A large door in a sweeper's left flank carries a screen and gives access to the electronics. The datum is the opening's lower front corner, taken in the middle of the gap, x aft and z up.

- Opening, to the middle of the gap: 947 long and 461 high; its top edge falls toward the front, to 302. Flank 4 mm thick, gap 3 mm, half of it on each side of that line.
- Screen: case 490 × 294, 3.6 kg, behind a 4 mm window of 620 × 340 with 72 mm corners. Both are centred at (587, 249). The window must lie below the door's face.
- Fixings on a steel frame behind: M6 screws at (265, 26) and (795, 26), in bosses that reach the door's back; magnets, 20 mm across and 5 thick, at (26, 26), (26, 202), (195, 393), (921, 26) and (921, 82). The frame lies 3 mm behind the door's back. Two steel tongues, glued on above the screen, hook the door's top behind it.
- Outdoors, with 40 °C of temperature change.
- No budget for large moulds; 200 a year.

At almost a metre long, the door has to come from a cheap tool. ABS sheet is vacuum formed to a 4 mm wall, trimmed on a router and painted with the flank.

The window sits in a recess 9 mm deep, which leaves it below the face, where a passing bag will not catch it. The recess's sides slope over 20 mm, so the panel releases from its tool and the sheet is not drawn thin at the corners. Its flat is 2 mm larger than the window all round. The cut-out for the case is 493 × 297 and leaves a broad flat rim to bond the window to.

ABS grows more than the steel frame: about 1.7 mm over the 530 mm between the screws. Their holes are therefore 9 mm for M6.

The magnets are 5 thick and the gap behind is 3. Five pockets, 2 mm deep in the back, take up the difference and place them for gluing.

The part in FreeCAD (millimetres):

```python
"""Left door, drawn in its place on the sweeper: the brief's datum lies at x = -595, z = 398, and the door's face at y = -425."""

import math
import FreeCAD as App
import Part
from FreeCAD import Vector

CLEAR = {3: 3.4, 4: 4.5, 5: 5.5, 6: 6.6, 8: 9, 10: 11}  # clearance holes; a hole at the screw's own size is tapped
HALF, WALL, GAP = 425, 4, 3  # half width
DOOR_X, DOOR_Z = (-595, 352), (398, 859)
DOOR_LINE = [(DOOR_X[0], DOOR_Z[0], 3), (DOOR_X[1], DOOR_Z[0], 3), (DOOR_X[1], DOOR_Z[1], 105), (-230, DOOR_Z[1], 600), (-420, 814, 500), (DOOR_X[0], 700, 150)]
SCREEN_AT = (-8, 647)
BEZEL = (620, 340)
BEZEL_R = 72
RECESS = 9
BEVEL = 20
SCREEN_CASE = (490, 294, 42)
MAGNET_D, POCKET = 20, 2  # pocket: how deep the magnets are let into the door's back
DOOR_MAGNETS, DOOR_SCREWS = [(-569, 424), (-569, 600), (-400, 791), (326, 424), (326, 480)], [(-330, 424), (200, 424)]


def outline(points, y=0, grow=0):
    """A closed outline at y through convex (x, z) corners; the third number rounds that corner. grow moves the whole outline outward."""
    bends = []
    for before, (x, z, radius), after in zip(points[-1:] + points, points, points[1:] + points[:1]):
        a = Vector(x - before[0], 0, z - before[1]).normalize()
        b = Vector(after[0] - x, 0, after[1] - z).normalize()
        corner = Vector(x, y, z) + Vector((a + b).z, 0, -(a + b).x) * (grow / (1 + a.dot(b)))
        turn = a.getAngle(b)
        cut = (radius + grow) * math.tan(turn / 2)
        start, end = corner - a * cut, corner + b * cut
        chord = (start + end) * 0.5
        middle = chord + (corner - chord) * (math.tan(turn / 4) / math.tan(turn / 2))
        bends.append((start, middle, end))
    edges = []
    for (start, middle, end), following in zip(bends, bends[1:] + bends[:1]):
        edges.append(Part.Arc(start, middle, end).toShape())
        edges.append(Part.LineSegment(end, following[0]).toShape())
    return Part.Wire(edges)


def screen_outline(width, height, radius, y=0):
    """A rounded rectangle centred on the screen."""
    x, z = SCREEN_AT
    w, h = width / 2, height / 2
    return outline([(x - w, z - h, radius), (x + w, z - h, radius), (x + w, z + h, radius), (x - w, z + h, radius)], y)


def door_body(inset=0):
    """A slab whose face is the door's, with the screen's bevelled recess."""
    shift = inset * math.tan(math.atan2(RECESS, BEVEL) / 2)
    slab = Part.makeBox(DOOR_X[1] - DOOR_X[0] + 100, 70, DOOR_Z[1] - DOOR_Z[0] + 100,
                        Vector(DOOR_X[0] - 50, inset - HALF, DOOR_Z[0] - 50))
    sections = []
    for depth, wider in ((0, BEVEL + 2 + shift), (RECESS, 2 + shift)):
        sections.append(screen_outline(BEZEL[0] + 2 * wider, BEZEL[1] + 2 * wider, BEZEL_R + wider, inset + depth - HALF))
    return slab.cut(Part.makeLoft(sections, True, True))


def door_openings():
    through = Vector(0, -(HALF + 10), 0)
    openings = [Part.Face(screen_outline(SCREEN_CASE[0] + 3, SCREEN_CASE[1] + 3, 4)).extrude(through)]
    for x, z in DOOR_SCREWS:
        openings.append(Part.makeCylinder(CLEAR[8] / 2, HALF + 10, Vector(x, 0, z), Vector(0, -1, 0)))
    return openings


def make_left_door():
    door = door_body().cut(door_body(WALL))
    door = door.common(Part.Face(outline(DOOR_LINE, grow=-GAP / 2)).extrude(Vector(0, -(HALF + 10), 0)))
    pockets = [Part.makeCylinder(MAGNET_D / 2 + 0.2, POCKET, Vector(x, WALL - HALF, z), Vector(0, -1, 0)) for x, z in DOOR_MAGNETS]
    return door.cut(door_openings() + pockets)


result = make_left_door()
Part.show(result)
```
